- This piece closes a bracket round two parallel carbon tubes under a drone, so that the spray boom on the bracket can't slip or rock.
- Datum: the plane through the axes of both tubes. They are 14 mm outside and 34 mm apart.
- On the far side is the bracket, 20 mm wide. Its face stops 0.4 mm from the datum plane. It has one M5 thread, midway between the tubes and square to the plane, 10.5 mm deep.
- A knock up or down on the boom presses one tube against this piece with 420 N. One from front or rear twists the bracket on the tubes with 14 N m.
- The near side is open, for a hexagon key.
- The tubes must not be drilled. Carbon touching bare aluminium corrodes it in the wet.
- Rain and crop spray.
- 200 a year are wanted.

With a single thread midway between the tubes, one screw must press on both. The cap is therefore a stiff beam, 56 mm long and 20 mm wide, with half a 14 mm bore near each end. It is 10.6 mm thick at the screw, and 4 mm of metal stays behind each tube.

If a tube pushes with 420 N, the cap levers about the other one, and the screw sees 420 x 34 / 17 = 840 N. From front or rear, over half the width, it is 14 / 0.01 = 1,400 N. An M5 takes both.

The inner face stops 0.4 mm short of the tubes' axes. With the bracket's equal gap, 0.8 mm stays open and the screw's force goes into the tubes.

The piece is milled from 6061 plate, and a 5.5 mm clearance hole is drilled in a jig. It has no thread to mask, so it is anodised all over, and that layer parts the aluminium from the carbon.

The part in CadQuery (millimetres):

```python
"""Mount cap."""

import cadquery as cq

M5_CLEAR = 5.5
BRACE_D = 14
BRACE_PITCH = 34
MOUNT_W = 20
MOUNT_R = 11
MOUNT_SPLIT = 0.4

# Across the two tubes, whose axes lie in x = 0
body = (
    cq.Workplane("XZ")
    .pushPoints([(0, -BRACE_PITCH / 2)])
    .slot2D(BRACE_PITCH + 2 * MOUNT_R, 2 * MOUNT_R, 90)
    .pushPoints([(0, 0), (0, -BRACE_PITCH)])
    .circle(BRACE_D / 2)
    .extrude(MOUNT_W / 2, both=True)
)

cap_side = (
    cq.Workplane("YZ", origin=(-MOUNT_SPLIT, 0, 0))
    .rect(100, 200)
    .extrude(-100)
)

bolt_hole = (
    cq.Workplane("YZ", origin=(0, 0, -BRACE_PITCH / 2))
    .circle(M5_CLEAR / 2)
    .extrude(2 * MOUNT_R, both=True)
)

result = body.intersect(cap_side).cut(bolt_hole)
```
